This is the hinge piece of a 100 A drop-out fuse: the tube hangs on it, folds on it and gets its current through it.

Datum: hinge axis, tube shut; x toward the upper contact, z away from the base.

- Cradle cheeks: 43 mm apart inside, 48 mm outside, with 15.6 mm round seats. A 12.3 mm slot leaves each seat toward +x, rising 10°, its lower edge tangent to the seat. The piece may leave only at about 120° of swing.
- The tube's collar, 12 mm wide, turns on a 5 mm pin at x 34, z 15.5. A second 5 mm pin at x 14.7, z 4 limits its 30° fold.
- A spring leaf bears at x 23.3, z -18.6 with 27 N.
- At 122° it must land on two blocks, 36 mm apart. Their tops lie 3 mm below a line through the axis parallel to the slot, 13.5 to 23.5 mm behind the axis.
- The fuse link's 2.5 mm² tail goes under an M6 screw and pulls up to 73 N.
- Outdoors; 20,000 a year.

Hinge, fork, cam and stops all crowd round one axis, and the piece must conduct. Milling it from a block would cut most of the brass away, so I have it investment cast, then drilled, tapped and silver plated.

A barrel 42 mm long fits between the cheeks with 1 mm to spare. The trunnions are 15 mm across and 53 mm over their ends, so they reach through both cheeks. One flat reduces them to 11.5 mm. That passes the 12.3 mm slot only when the flat lines up with it, at about 120° of swing.

Two arms 4 mm thick, 13.2 mm apart, take the collar and both pins. Between them the cam reaches 30 mm from the axis and ends in a 5 mm radius, which wipes along the leaf.

Two wings, 5 mm thick and reaching 23 mm from the axis, are angled to lie flat on the blocks at 122°. A 17 mm round boss, 1 mm proud of the barrel, gives the link's tail a flat seat. The barrel gives the M6 thread its depth.

The model, in CadQuery:

```python
"""Lower contact, about the hinge axis.

The arms lie along -x. With the tube shut, -x points toward the upper contact and rises 24.5° (TOGGLE_TILT) away from the base:
against the brief's datum, x is reversed and the piece is turned by that angle.
"""

from math import acos, atan2, cos, degrees, hypot, radians, sin
import cadquery as cq

SLOT_TILT = 10
BLOCK_W = 10
BLOCK_AT = (18.5, -8)
TRUNNION_D = 15
TRUNNION_FLAT = 4
TRUNNION_SPAN = 53
RELEASE = 120
TOGGLE_L, TOGGLE_TILT, ARM_R, ARM_T, BARREL_R, BARREL_W = 37.5, 24.5, 7.5, 4, 10, 42
CAM_REACH = 30
CAM_ROOT = 6.5
CAM_R = 5
CAM_TILT = 54
BOSS_H = 1
WING_L, WING_TIP, WING_T = 23, 4, 5
STOP_AT = (-15, -2.5)
PIN_D = 5
COLLAR_T = 2
CHEEK_GAP = 8
LINK_SEAT_D = 17
CHEEK_W = CHEEK_GAP + 2 * COLLAR_T
FORK_GAP = CHEEK_W + 1.2
PIN_GRIP = FORK_GAP + 2 * ARM_T
SWING = 122


def polar(start, length, angle):
    return start[0] + length * cos(radians(angle)), start[1] + length * sin(radians(angle))


def lobe(r0, centre, r1):
    """A circle about the origin and a smaller one, joined by their tangents."""
    way, spread = degrees(atan2(centre[1], centre[0])), degrees(acos((r0 - r1) / hypot(*centre)))
    return (
        cq.Workplane("XZ")
        .moveTo(*polar((0, 0), r0, way + spread))
        .threePointArc(polar((0, 0), r0, way + 180), polar((0, 0), r0, way - spread))
        .lineTo(*polar(centre, r1, way - spread))
        .threePointArc(polar(centre, r1, way), polar(centre, r1, way + spread))
        .close()
    )


WING_TURN = TOGGLE_TILT + SWING - SLOT_TILT  # at full swing the wings lie flat on the stop blocks


def lower_contact_casting():
    """The toggle: two arms to the knee, a barrel with the cam and the link's seat, two wings, and two flatted trunnions."""
    cam, stop = polar((0, 0), CAM_REACH - CAM_R, TOGGLE_TILT - CAM_TILT - 90), BLOCK_AT[1] + BLOCK_W / 2
    arms = (
        lobe(BARREL_R, (-TOGGLE_L, 0), ARM_R)
        .extrude(PIN_GRIP / 2, both=True)
        .cut(cq.Workplane("XY").box(4 * TOGGLE_L, FORK_GAP, 4 * BARREL_R))
    )
    cam_lobe = lobe(CAM_ROOT, cam, CAM_R).extrude(FORK_GAP / 2, both=True)
    barrel = cq.Workplane("XZ").circle(BARREL_R).extrude(BARREL_W / 2, both=True)
    wing = (
        cq.Workplane("XZ")
        .workplane(offset=BARREL_W / 2 - WING_T)
        .polyline([(0, stop), (WING_L, stop), (WING_L, WING_TIP), (0, BARREL_R)])
        .close()
        .extrude(WING_T)
        .edges("|Y").edges(">X").edges("<Z").fillet(1)
        .edges("|Y").edges(">X").edges(">Z").fillet(3)
        .rotate((0, 0, 0), (0, -1, 0), WING_TURN)
    )
    seat = (
        cq.Workplane("XY")
        .circle(LINK_SEAT_D / 2)
        .extrude(BARREL_R + BOSS_H)
        .rotate((0, 0, 0), (0, 1, 0), 90 + CAM_TILT - TOGGLE_TILT)
    )
    flat = (
        cq.Workplane("XZ")
        .center(TRUNNION_FLAT + TRUNNION_D / 2, 0)
        .rect(TRUNNION_D, TRUNNION_D)
        .extrude(TRUNNION_SPAN, both=True)
        .rotate((0, 0, 0), (0, -1, 0), 90 + RELEASE + TOGGLE_TILT - SLOT_TILT)
    )
    trunnions = cq.Workplane("XZ").circle(TRUNNION_D / 2).extrude(TRUNNION_SPAN / 2, both=True).cut(flat)
    return (
        arms.union(cam_lobe)
        .union(barrel)
        .union(wing)
        .union(wing.mirror("XZ"))
        .union(seat)
        .union(trunnions)
        # the roots of the trunnions, on the barrel's ends
        .edges()
        .filter(
            lambda e: abs(abs(e.Center().y) - BARREL_W / 2) < 0.01
            and hypot(e.startPoint().x, e.startPoint().z) < TRUNNION_D / 2 + 0.1
        )
        .fillet(0.5)
    )


# M6, for the link screw
screw_hole = (
    cq.Workplane("XY")
    .circle(3)
    .extrude(2 * TOGGLE_L, both=True)
    .rotate((0, 0, 0), (0, 1, 0), 90 + CAM_TILT - TOGGLE_TILT)
)
pin_holes = (
    cq.Workplane("XZ")
    .pushPoints([(-TOGGLE_L, 0), STOP_AT])
    .circle(PIN_D / 2 + 0.05)
    .extrude(TRUNNION_SPAN, both=True)
)

result = lower_contact_casting().cut(screw_hole).cut(pin_holes)
```
